A robot's track is driven by a pair of toothed discs, 17 mm apart inside; this is the one next to the motor. Take the wheel's axis as datum.

**Track:** pitch 9.5 mm, with round nylon knuckles of 3.5 mm diameter on its pins. The tread stands 3.65 mm outside the pin line, and the axis is 23.5 mm above the floor. The disc's teeth enter windows 3.3 mm wide. Between the discs, guide horns sweep in to a radius of 13.7 mm.

**Hub:** a hexagon 7.8 mm across flats and 1.6 mm long, in front of an 11 mm shoulder. A 12 mm washer closes it on the outer side.

**Second disc:** joined by M3 hexagon standoffs, 5.5 mm across flats. Its teeth must line up with these, and pupils assemble the pair.

Stall torque is 0.31 N m for the pair. We need 8,000 a year.

The axis height less the tread gives a pitch radius of 19.85 mm, and at 9.5 mm pitch that means 13 teeth. Their gaps have a radius of 1.8 mm for knuckles of 1.75, and the tips end at 21 mm.

The disc is stamped from 1.9 mm 5052-H32 strip and tumbled. That thickness leaves 1.4 mm of room in the track's window, and 8,000 like outlines a year suit a press tool. The teeth push on nylon, so bare aluminium will do.

The hexagonal hole is 8 mm across flats. Three M3 holes lie at 9.5 mm radius, where the standoffs' corners reach from 6.3 to 12.7 mm: outside the washer and inside the horns.

A fourth hole, at 13 mm, lies in line with a tooth gap. A 3 mm rod through it and its partner sets the teeth in step. The disc is symmetrical about that line, so pupils can fit it either way up.

CAD program (CadQuery, mm):

```python
"""Inner sprocket disc."""

import math
import cadquery as cq

SHEET = 1.9  # the stock gauge nearest to 2
M3_HOLE = 3.2
CORNER_R = 1
SHARP_R = 0.4
PITCH = 9.5  # from pin to pin in a pulled track, where each pin bears on the far side of its eye
TEETH = 13
PITCH_R = PITCH / 2 / math.sin(math.pi / TEETH)
TOOTH_TIP_R, TOOTH_GAP_R, TOOTH_FLANK = 21, 1.8, 27
WHEEL_BOLT_R = 9.5
DRIVE_HEX = 8
WHEEL_TURN = 180  # where a wheel's first screw stands
INDEX_R = 13  # a hole opposite that screw, in line with a tooth gap: the two rows of teeth are in step when a 3 mm rod passes both discs


def polar(r, degrees, about=(0, 0)):
    return about[0] + r * math.cos(math.radians(degrees)), about[1] + r * math.sin(math.radians(degrees))


WHEEL_BOLTS = [polar(WHEEL_BOLT_R, WHEEL_TURN + 120 * k) for k in range(3)]
SPROCKET_HOLES = [*WHEEL_BOLTS, (INDEX_R, 0)]


def sprocket_blank():
    """A tooth gap lies on +x. Teeth and holes are symmetric about x, so a disc may lie either way up."""
    flank = polar(TOOTH_GAP_R, 90 + TOOTH_FLANK, (PITCH_R, 0))
    out = polar(2 * TOOTH_GAP_R, TOOTH_FLANK, flank)
    gap = (
        cq.Workplane("XY")
        .moveTo(*flank)
        .threePointArc((PITCH_R - TOOTH_GAP_R, 0), (flank[0], -flank[1]))
        .lineTo(out[0], -out[1])
        .lineTo(*out)
        .close()
        .extrude(SHEET)
    )
    disc = cq.Workplane("XY").circle(TOOTH_TIP_R).extrude(SHEET)
    for k in range(TEETH):
        disc = disc.cut(gap.rotate((0, 0, 0), (0, 0, 1), 360 / TEETH * k))
    return (
        disc.edges("|Z")
        .filter(lambda e: abs(math.hypot(e.Center().x, e.Center().y) - TOOTH_TIP_R) < 1e-3)
        .fillet(CORNER_R)
    )


across_flats = DRIVE_HEX

drive = (
    cq.Sketch()
    .regularPolygon(across_flats / 2 / math.cos(math.pi / 6), 6)
    .vertices()
    .fillet(SHARP_R)
    .reset()
)
holes = cq.Workplane("XY").pushPoints(SPROCKET_HOLES).circle(M3_HOLE / 2).extrude(SHEET)

result = (
    sprocket_blank()
    .cut(cq.Workplane("XY").placeSketch(drive).extrude(SHEET))
    .cut(holes)
)
```
